Four of these upright plates stand across a delivery van under its frame and carry the front wishbones. Take heights from the ground and widths from the centre line.

- Two frame rails, 50 mm wide and centred at 275 mm, have their undersides at 530 mm.
- M12 pivot bolts pass at 188 mm out and 185 mm up, and at 262 mm out and 400 mm up, on both sides.
- The plates work in pairs 40 mm apart. Each bolt must draw its pair onto a steel sleeve 39.6 mm long.
- Between heights of 220 and 305 mm, keep within 240 mm of the centre line: a tie rod sweeps past at full lock.
- The steering rack's adjuster, a round boss 38 mm across, reaches forward through the rearmost plate. It is centred on the centre line, 262 mm up.

Braking puts 6 kN on each lower hole, both outward or both inward, and 2 kN on each upper one. A hard corner puts 1.6 kN inward on one lower hole. Other pieces carry the fore-and-aft load. Salt and stones reach it. We need 8,000 a year.

The plate has to join four pivots to two rails, yet give by 0.2 mm so that the bolts can close each pair onto its sleeve. A 5 mm S355 plate does both, and laser cutting gives outline and 12.5 mm holes in one flat piece. It is dip-coated after welding.

The braking forces on the two lower holes oppose each other, so I keep a bar 83 mm deep between them: 6,000 N / (83 x 5) is 14 MPa, and about as much again in bending, as the holes lie 13 mm below its middle. Above it a window takes out about 3 kg and lets the rack's adjuster through. Its lower edge, at 240 mm, clears the adjuster by 3 mm, so the bar can't grow upward there.

The outline is waisted to 214 mm from the centre line where the tie rod passes, then widens to 294 mm for the upper pivots and the rails. Each leg is about 60 mm wide at its narrowest. A corner's 1.6 kN, 105 mm below that, bends it to about 56 MPa. Large radii at waist and window keep sharp corners out of the legs.

The model, in CadQuery:

```python
"""Subframe plate."""

import cadquery as cq

RAIL = (50, 100, 3, 4.5)
RAIL_X = 275
FRAME_TOP = 630
RAIL_LOW, RAIL_OUT = FRAME_TOP - RAIL[1], RAIL_X + RAIL[0] / 2
LUG_T = 5
PIVOT_HOLE = 12.5
LOWER_PIVOT = (188, 185)
UPPER_PIVOT = (262, 400)


def both_ways(corners):
    """Half an outline, completed by its mirror image about the y axis."""
    return [*corners, *((-x, y) for x, y in reversed(corners))]


SUBFRAME_LOW = LOWER_PIVOT[1] - 28
WAIST = 300
SHOULDER = UPPER_PIVOT[1] - 25

piece = (
    cq.Workplane("XY")
    .polyline(both_ways([
        (LOWER_PIVOT[0] + 26, SUBFRAME_LOW),
        (LOWER_PIVOT[0] + 26, WAIST),
        (RAIL_OUT - 6, SHOULDER),
        (RAIL_OUT - 6, RAIL_LOW),
    ]))
    .close()
    .extrude(LUG_T)
)
for height, radius in [(SUBFRAME_LOW, 30), (WAIST, 50), (SHOULDER, 40)]:
    piece = piece.edges("|Z").filter(lambda e: abs(e.Center().y - height) < 0.01).fillet(radius)

window = (
    cq.Workplane("XY")
    .polyline(both_ways([(140, 240), (212, 475)]))
    .close()
    .extrude(LUG_T)
    .edges("|Z")
    .fillet(30)
)

pivots = (
    cq.Workplane("XY")
    .pushPoints(both_ways([LOWER_PIVOT, UPPER_PIVOT]))
    .circle(PIVOT_HOLE / 2)
    .extrude(LUG_T)
)

result = piece.cut(window).cut(pivots)
```
